Please design the post that carries a robot arm's foot above a cell table. Four stand on a 170 mm bolt circle, and the foot's underside must be at least 75 mm above the table. An M8 bolt comes down through the foot's 13 mm flange and reaches 17 mm into the post. Another M8 comes up through the table. Each clamps with about 16 kN. The foot's edge lies 10 mm outside the bolt's axis.

When the arm's brake slips, a post sees up to 2,500 N of pull, or 1,250 N sideways along the bolt circle. The place is dusty and gets splashed. We need 12,000 a year.

The sideways load bends the post into an S, so each end face must carry 1,250 N × 42.5 mm = 53 N m without opening. A clamped round face opens at about clamp force × diameter / 8. A 32 mm bar, 31 mm inside its chamfers, gives 16,000 × 31 / 8 = 62 N m. A 25 mm bar would open at under 50.

At that diameter the bending stress is only 16 MPa, so 6061-T6 is enough. The post is plain bar, turned to 85 mm, which leaves 10 mm over the clearance asked. Both ends are alike, so it can't be fitted upside down: an M8 thread 20 mm deep, which takes the bolt's 17 mm, and a 0.5 mm chamfer. It stands 6 mm proud of the foot's edge, but along the bolt circle, where the load acts, the face bears over its full width.

CAD program (build123d, mm):

```python
"""Post."""

import math
from build123d import *

POST_D, POST_H, POST_THREAD = 32, 85, 20
PITCH = {2: 0.4, 2.5: 0.45, 3: 0.5, 4: 0.7, 5: 0.8, 6: 1, 8: 1.25, 16: 1.5}
DOWN = (Align.CENTER, Align.CENTER, Align.MAX)
FLIP = Rot(180, 0, 0)


def broken(profile):
    """A profile of (r, z) corners; a third number chamfers that corner."""
    points = []
    for before, corner, after in zip(profile[-1:] + profile[:-1], profile, profile[1:] + profile[:1]):
        if len(corner) == 2:
            points.append(corner)
            continue
        for other in (before, after):
            share = corner[2] / math.dist(corner[:2], other[:2])
            points.append((corner[0] + (other[0] - corner[0]) * share, corner[1] + (other[1] - corner[1]) * share))
    return points


def half_section(profile):
    with BuildSketch(Plane.XZ) as sketch:
        with BuildLine():
            Polyline(*broken(profile), close=True)
        make_face()
    return sketch.sketch


def bore(diameter, depth):
    Cylinder(diameter / 2, depth, align=DOWN, mode=Mode.SUBTRACT)


def tap_drill(thread):
    return round(thread - PITCH[thread] + 0.001, 1 if thread > 3 else 2)


def tapped(thread, depth):
    """A blind thread, with the tap drill's hole two pitches further."""
    bore(thread, depth)
    bore(tap_drill(thread), depth + 2 * PITCH[thread])


def post_profile():
    return [(0, 0), (POST_D / 2, 0, 0.5), (POST_D / 2, POST_H, 0.5), (0, POST_H)]


with BuildPart() as post:
    revolve(half_section(post_profile()), Axis.Z)
    with Locations(Pos(0, 0, POST_H), FLIP):
        tapped(8, POST_THREAD)

result = post.part
```
